- Clamps the outer ring of a motor's rear ball bearing into an aluminium bracket, whose seat loosens when warm.
- Datum: the bearing's front face. The ring is 62 mm outside and stands 2.2 mm out of the bracket's boss. Its land begins at 50.5 mm diameter; the seal and the turning inner ring lie inside that.
- Three M4 x 25 screws come from behind, through the bracket, on a 73 mm circle at 120°. Their tips end 4.3 mm in front of the datum. Nobody can reach the front side while they are tightened.
- The piece rides in on the rotor, loose on the bearing, through a 100 mm bore. It has 12 mm of room in front of the datum.
- Forward pull on the shaft: 573 N, to be held without help from other parts.
- Dry, greasy, warm; 3000 a year.

With no hand in front, the piece must be its own nut and centre itself. It is a ring of S235, laser-cut from 6 mm plate, then recessed on the lathe and tapped M4 at three places. The threads run through the full 6 mm, one and a half screw diameters. Pull comes to 573 / 3 = 191 N a screw, which is little for M4.

A recess of 62.2 mm, 2 mm deep, drops over the outer ring and centres the retainer; the holes must then be turned into line. Nothing keeps it there, though: the piece reaches 4 mm in front of the datum, so it can slide 12 - 4 = 8 mm forward and off the ring. Before the bracket goes on, a long M4 stud is screwed into one of the holes from behind. It guides the bracket's hole into line, and holds the retainer back on the ring until the other two screws bite; then the third screw takes its place. The ring stands out 2.2 mm, so 0.2 mm stays open at the boss and the screws clamp the bearing, not the bracket.

The 54 mm bore leaves a lip that presses on the outer ring and clears all that turns. At 86 mm outside, there is 4.5 mm of steel beyond each thread, and the ring still passes the 100 mm bore easily.

The model, in CadQuery:

```python
"""Bearing retainer. Z = 0 is its rear face, 2 mm behind the datum (the bearing's front face); +Z points forward."""

import math
import cadquery as cq

LEAD_IN = 0.5
REAR_BEARING = (30, 62, 16)
RETAINER_D, RETAINER_BORE, RETAINER_T, RETAINER_PCD, RETAINER_ANGLE = 86, 54, 6, 73, 30
RETAINER_RECESS_D, RETAINER_RECESS = REAR_BEARING[1] + 0.2, 2  # it centres the retainer on the outer ring


def polar(radius, angle):
    return radius * math.cos(math.radians(angle)), radius * math.sin(math.radians(angle))


def on_circle(pcd, count, first):
    return [polar(pcd / 2, first + 360 * k / count) for k in range(count)]


RETAINER_SCREWS = on_circle(RETAINER_PCD, 3, RETAINER_ANGLE)

RETAINER_SEAT = [(RETAINER_RECESS_D / 2 + LEAD_IN, 0), (RETAINER_RECESS_D / 2, LEAD_IN), (RETAINER_RECESS_D / 2, RETAINER_RECESS)]

seat = (
    cq.Workplane("XZ")
    .polyline([(0, 0), *RETAINER_SEAT, (0, RETAINER_RECESS)])
    .close()
    .revolve(360, (0, 0), (0, 1))
)

retainer = (
    cq.Workplane("XY")
    .circle(RETAINER_D / 2)
    .circle(RETAINER_BORE / 2)
    .extrude(RETAINER_T)
    .cut(seat)
    .cut(cq.Workplane("XY").pushPoints(RETAINER_SCREWS).circle(4 / 2).extrude(RETAINER_T))
)

result = retainer
```
